This roller follows the cam that drives a diesel's fuel injector. The cam is ground for a follower 38 mm across, is 40 mm wide, and has a radius of at least 25 mm where the load peaks at 16.4 kN.

The roller turns on a fixed bronze pin, 20.031 to 20.040 mm in diameter, which brings oil to the bore. It runs in a fork with faces 35.4 mm apart and a roof 20 mm from the pin's axis. The pin and the camshaft can be 0.5 mrad out of parallel. Oil reaches 120 °C. Make 24,000 a year.

Rolling contact decides the material. Over 34 mm of tread the load is 482 N/mm, which gives about 1.27 GPa against the cam, so the roller is 100Cr6 bearing steel. It is turned from tube, hardened, then ground on tread, bore and sides.

A straight tread would carry the load on one edge when tilted. This one is crowned by 0.02 mm, a radius of 17.5² / 0.04 = 7,660 mm, so 0.5 mrad shifts the contact by only 3.8 mm. The crown raises the peak pressure in the middle; that has to be proved on a rig.

The width of 35 mm leaves 0.4 mm of side play in the fork. The bore is 20.13 mm, for at least 0.09 mm of running play, and leaves an even wall of 8.9 mm. Chamfers of 0.5 mm break all edges.

The model, in FreeCAD:

```python
"""Injector roller."""

import FreeCAD as App
import Part
from FreeCAD import Vector

ROLLER_PLAY = 0.09
CHAMFER = 0.5
PIN_D, PIN_PRESS, ROLLER_W, CROWN = 20, 0.04, 35, 0.02  # pin and roller
ROLLER_D = 38


def roller_bore():
    return PIN_D + PIN_PRESS + ROLLER_PLAY


def tread(z):
    """The crown, which keeps the load off the roller's edges when pin and camshaft are a little askew."""
    return ROLLER_D / 2 - CROWN * (z / (ROLLER_W / 2)) ** 2


bore, half = roller_bore() / 2, ROLLER_W / 2
edge, shoulder = tread(half), half - CHAMFER

bottom = Vector(tread(shoulder), 0, -shoulder)
top = Vector(tread(shoulder), 0, shoulder)
crown = Part.Arc(bottom, Vector(ROLLER_D / 2, 0, 0), top).toShape()
sides = Part.makePolygon([
    top,
    Vector(edge - CHAMFER, 0, half),
    Vector(bore + CHAMFER, 0, half),
    Vector(bore, 0, shoulder),
    Vector(bore, 0, -shoulder),
    Vector(bore + CHAMFER, 0, -half),
    Vector(edge - CHAMFER, 0, -half),
    bottom,
])
profile = Part.Face(Part.Wire([crown] + sides.Edges))

result = profile.revolve(Vector(0, 0, 0), Vector(0, 0, 1), 360)
Part.show(result)
```
